A laser marking machine stands on a welded cabinet frame, and this cross member ties its two sides together. It butts between side tubes whose inner faces are 1,395.4 mm apart, and must lie flush with their top and bottom faces, which are 50.8 mm apart. In four of the six places a round threaded plug, 11.1 mm in diameter, is welded flush into one face, on the centreline and 376 mm from the middle; it holds the electrical mounting plate. At worst 1,500 N of work bears on the middle of one member. The frame is powder coated after welding and stands indoors; 180 members are needed a year.

The two flush faces fix the height at 50.8 mm, so I take square tube of that size in S235, which welds readily to the side tubes. With a 3 mm wall its section modulus is about 8,200 mm³. The load at midspan gives 1,500 x 1,395 / 4 = 523 N m, or about 64 MPa even if the welded ends are taken as free. Deflection is then 1.9 mm, and about 0.5 mm with fixed ends.

The tube is sawn square to 1,395.4 mm. One 11.2 mm hole goes through one wall only, 376 mm from the middle, and leaves the plug 0.1 mm of play for welding. All six members get this hole, so there is one drilling jig and no sorting. Where no plug goes in, it vents the closed tube during welding.

The model, in CadQuery:

```python
"""Long rail."""

import cadquery as cq

SHEET = 1.52
PLUG_HOLE = 11.2
WIDTH = 1500
HALF_W = WIDTH / 2
TUBE, TUBE_WALL, TUBE_R = 50.8, 3, 5  # welded frame
FRAME_X = HALF_W - SHEET - TUBE / 2
LONG_RAIL = 2 * FRAME_X - TUBE
BACKPLATE_X = -400
BACKPLATE_SCREW = 24


def square_bar(length, side, radius):
    return cq.Workplane("XY").box(length, side, side).edges("|X").fillet(radius)


def square_tube(length, side=TUBE, wall=TUBE_WALL, radius=TUBE_R):
    return square_bar(length, side, radius).cut(square_bar(length, side - 2 * wall, radius - wall))


rail = (
    square_tube(LONG_RAIL)
    .faces(">Z")
    .workplane(origin=(BACKPLATE_X + BACKPLATE_SCREW, 0, TUBE / 2))
    .hole(PLUG_HOLE, TUBE_WALL)  # for a bush of the backplate; in the two front rails it stays a vent
)

result = rail
```
